A radar sits on the outside of a vehicle's bumper, which is a plastic skin only 3 mm thick. The metal bracket that really carries it stands behind, with 47 mm between the bracket's front and the skin's back. Two M6 screws, 56 mm apart, run from the bracket through the skin into the radar, each tightened to about 2 kN. Something round each screw must bridge the gap, so that the skin is neither drawn in nor crushed and the radar keeps its aim. Midway between the screws, an M12 plug, about 15 mm across, has to pass. Road spray and salt get in. With four such radars on each vehicle, 160 pieces are needed a year.

This is a compression sleeve, and its length is the dimension that counts: 47 mm, with both ends square, because two unequal sleeves would tilt the radar. I saw it from 16 mm round bar in 6061-T6 and drill it 6.6 mm through, so that the M6 screw passes freely.

The outside diameter is set by the plastic. The ring has 167 mm², so 2 kN presses on the skin with 12 MPa, which ASA-type plastics bear. A 10 mm sleeve would have only 44 mm² and press with 45 MPa, about where they yield. Between two 16 mm sleeves 40 mm stay free, ample for the plug. The alloy needs no coating in spray.

The part in build123d (millimetres):

```python
"""Bumper spacer."""

from build123d import *

BAY_T = 3
BRACKET_Y = 242
SHELL = 3
RADAR_FLOOR = 295
SPACER_D = 16
X = Vector(1, 0, 0)
Z = Vector(0, 0, 1)


def outline(plane, points, radius=0):
    """A polygon on a plane, with its corners rounded."""
    turn = sum(a[0] * b[1] - a[1] * b[0] for a, b in zip(points, [*points[1:], points[0]]))
    with BuildSketch(plane) as sketch:
        Polygon(*(points if turn > 0 else points[::-1]), align=None)
        if radius:
            fillet(sketch.vertices(), radius)
    return sketch.sketch


def turned(profile, axis=Axis.Z, mode=Mode.ADD):
    """A profile of (radius, place along the axis), turned about that axis."""
    normal = (Z if abs(axis.direction.Z) < 0.5 else X).cross(axis.direction)
    revolve(outline(Plane(axis.position, x_dir=axis.direction.cross(normal), z_dir=normal), profile), axis, mode=mode)


def ring(bore, d, start, end):
    turned([(bore / 2, start), (d / 2, start), (d / 2, end), (bore / 2, end)])


def spacer_length():
    return RADAR_FLOOR - SHELL - BRACKET_Y - BAY_T


with BuildPart() as part:
    ring(6.6, SPACER_D, 0, spacer_length())

result = part.part
```
